- Inner door of a culture incubator: users see the cultures while the atmosphere stays in.
- Datum: centre of the chamber mouth; positions in mm right and up.
- Closes on a soft lip whose outer edge is 394 x 409 mm with R44 corners. The door's back then stands 5 mm in front of the frame.
- The hinge's washers reach to 200.5 mm left of centre, the latch's keeper stands 203 mm right.
- Hinge sleeves, 8 mm across, pass through at (-170, ±107) and (-170, ±143). The hinge axis is at -205.
- The latch's hub, 16 mm across, passes at (140, 16.5), its 6.1 mm peg at (118, 16.5).
- The latch knob stands 14 mm off the door's front. The outer door's recess ends 26.7 mm in front of the frame.
- Load: 50 N down on the free edge when open.
- Must break safely. 37 °C and humid inside, wiped with ethanol. 3,000 a year.

The door has to be clear, flat enough for a soft seal and safe if it breaks. Tempered soda-lime glass meets all three and does not scratch or haze under ethanol as a clear plastic might. It can't be cut after tempering, so outline, edges and all six holes are finished first.

- **Size 400 x 415 mm.** It covers the lip with 3 mm to spare all round and still passes hinge and keeper, the hinge's washers by only 0.5 mm. The usual ±1 mm on a pane's edge could use that up, so the hinge edge is ordered 30 mm from the centres of the hinge holes, +0/-1 mm. At worst the lip is still covered there with 2 mm to spare. The R40 corners follow the lip.
- **Thickness 5 mm.** With the knob on it, 2.7 mm remain before the outer door's recess. The pane weighs 40 x 41.5 x 0.5 x 2.5 g = about 2.1 kg.
- **Hinge holes 8.3 mm, hub 16.5 mm, peg 6.5 mm.** Each has a little play, so the fittings don't wedge in the glass. The smallest is still wider than the glass is thick.
- **Webs.** The narrowest, between hub and peg, is 10.5 mm, just over two thicknesses. The hinge holes lie about 26 mm from the edge. Closer holes would raise the risk of cracks in tempering.

The part in FreeCAD (millimetres):

```python
"""Glass."""

import FreeCAD as App
import Part
from FreeCAD import Vector

FLOOR = 151
CHAMBER_HEIGHT = 385
MID = FLOOR + CHAMBER_HEIGHT / 2
GLASS_HALF = 200
GLASS_HEIGHT = 415
GLASS = 5
SLEEVE = 8  # across; it keeps the hinge's screw off the glass
GLASS_HINGE_Z = (MID - 125, MID + 125)
GLASS_SCREW_PITCH = 36
GLASS_SCREW_X = -170
LATCH_X = 140
LATCH_Z = 360
HUB = 16
PEG = 6
PEG_AT = 22


def pairs(middles, pitch):
    return [middle + side * pitch / 2 for middle in middles for side in (-1, 1)]


GLASS_CORNER = 40
GLASS_HOLES = [(LATCH_X, LATCH_Z - MID, HUB + 0.5), (LATCH_X - PEG_AT, LATCH_Z - MID, PEG + 0.5),
               *[(GLASS_SCREW_X, z - MID, SLEEVE + 0.3) for z in pairs(GLASS_HINGE_Z, GLASS_SCREW_PITCH)]]

glass = Part.makeBox(2 * GLASS_HALF, GLASS_HEIGHT, GLASS, Vector(-GLASS_HALF, -GLASS_HEIGHT / 2, 0))
corners = [e for e in glass.Edges if e.BoundBox.ZLength > GLASS / 2]
glass = glass.makeFillet(GLASS_CORNER, corners)
for x, y, d in GLASS_HOLES:
    glass = glass.cut(Part.makeCylinder(d / 2, 3 * GLASS, Vector(x, y, -GLASS)))

result = glass
Part.show(result)
```
